The carrier swings a circuit breaker's contact lever shut and shows red in a window while it is shut. From the 2 mm axle on which it turns (x up, y forward, z across from the breaker's middle), it holds a 2 mm steel pin at (1.74, 9.85) that carries lever and latch with about 20 N; the live lever fills z -0.75 to 0.75, an indicator plate lies against the carrier at z -3.9, and the window spans x -1 to 2 and z -5.2 to 0 behind a pane at y 14.15. Closing turns it about 23 degrees toward -x, a spring throws it back on to a fixed face at y 4.6 that begins at x 6.9, and it must stop the latch, which lies at z 0.9 to 3.7, when the latch's end face stands at -34.3 degrees seen from the pin.

It touches live metal and takes blows, so it is moulded in PBT-GF30 V0, coloured red right through so that the indicator needs no paint. The body is a 3 mm plate from z -0.9 to -3.9, parted on the face beside the lever.

The axle's hole is 2.2 mm, to turn freely; the pin's is 1.98 mm, for a press fit. Both have 1.1 to 1.2 mm of plastic round them.

A straight edge at y 4.6 runs out to x 10.2 and lands flat on the fixed face. A 2.6 mm post at (8.5, 6.8) rises past the lever to z 2.3 and stops the latch.

The red arc lies at radius 13 to 14 mm, from 62 to 79 degrees. Turned by 23 degrees it covers the window from x -1 to about 1.2 and up to z -0.9, which is enough to show red, and when the contacts are open it has moved aside.

The part in FreeCAD (millimetres):

```python
"""Carrier, from its axle. Here z 0 is the face beside the lever, which lies at z -0.9 from the breaker's middle."""

import math

import FreeCAD as App
import Part
from FreeCAD import Vector

DRAFT = 0.5
RUN = 0.2
TIGHT = 0.02


def polar(radius, angle):
    return Vector(radius * math.cos(math.radians(angle)), radius * math.sin(math.radians(angle)), 0)


AXLE_D = 2
ARM = 10
ARM_OFF = 80
PROP_ANGLE = 50
EYE = polar(ARM, ARM_OFF)  # the latch pin, from the main axle
EYE_R = 2.2
CATCH = polar(ARM, PROP_ANGLE).y  # from the latch pin to where the latch stands on the trip lever
TAKE_UP, BACK_OFF, CATCH_ARC = 3.7, 2, 20  # switched off, the catch stands 0.5 clear of the trip lever, and may go 0.3 further back
CATCH_FACE = ARM_OFF - PROP_ANGLE - 90 + TAKE_UP
BACKSTOP_R, BACKSTOP_ANGLE = 1.3, CATCH_FACE + CATCH_ARC + BACK_OFF
BACKSTOP = EYE + polar(CATCH - 0.3, BACKSTOP_ANGLE) + polar(BACKSTOP_R, BACKSTOP_ANGLE + 90)
GAP_HALF = 0.9
CARRIER_LOW = -3.9
FLAG_LOW = -5.3
FLAG_R = 14
RED_FROM = 62
RED_TO = 79
CARRIER_STOP = 4.6
CARRIER = [(0, 0), (2, -1), (5, CARRIER_STOP), (10.2, CARRIER_STOP, 0.5), (10.2, 8.4, 1.5), (6.3, 8.4, 1),
           polar(FLAG_R - 0.5, RED_FROM), polar(FLAG_R - 0.5, RED_TO), EYE, (1, 8), (1, 2)]


def plate(points, low, high):
    """A plate from corners, rounded where they have a radius."""
    corners = [Vector(p[0], p[1], low) for p in points]
    solid = Part.Face(Part.makePolygon(corners + corners[:1])).extrude(Vector(0, 0, high - low))
    for x, y, radius in [p for p in points if isinstance(p, tuple) and len(p) == 3]:
        middle = Vector(x, y, (low + high) / 2)
        solid = solid.makeFillet(radius, [e for e in solid.Edges if (e.CenterOfMass - middle).Length < 1e-4])
    return solid


def sector(inner, outer, start, end, root, tip, draft=DRAFT):
    """A moulded sector of a ring, narrowing from the height root down to the height tip."""
    height = root - tip
    inset = height * math.tan(math.radians(draft))
    ring = Part.makeCone(outer - inset, outer, height, Vector(0, 0, tip)).cut(
        Part.makeCone(inner + inset, inner, height, Vector(0, 0, tip)))
    # moving the wedge along its middle line brings both its sides in by the inset
    shift = polar(inset / math.sin(math.radians((end - start) / 2)), (start + end) / 2)
    base = Vector(0, 0, root)
    triangle = Part.makePolygon([base, base + polar(2 * outer, start), base + polar(2 * outer, end), base])
    wedge = Part.Face(triangle).extrude(shift - Vector(0, 0, height))
    return ring.common(wedge)


def rod(at, diameter, low, high):
    return Part.makeCylinder(diameter / 2, high - low, at + Vector(0, 0, low))


AXLE = Vector(0, 0, 0)
bottom = GAP_HALF + CARRIER_LOW

part = plate(CARRIER, bottom, 0).fuse([rod(AXLE, 2 * EYE_R, bottom, 0), rod(EYE, 2 * EYE_R, bottom, 0)])
part = part.cut([rod(AXLE, AXLE_D + RUN, bottom, 0), rod(EYE, AXLE_D - TIGHT, bottom, 0)]).removeSplitter()
flag = sector(FLAG_R - 1, FLAG_R, RED_FROM, RED_TO, 0, GAP_HALF + FLAG_LOW)  # stands behind the window while the contacts are shut
backstop = rod(BACKSTOP, 2 * BACKSTOP_R, -1, 3.2)  # the latch's stop

result = part.fuse([flag, backstop]).removeSplitter()
Part.show(result)
```
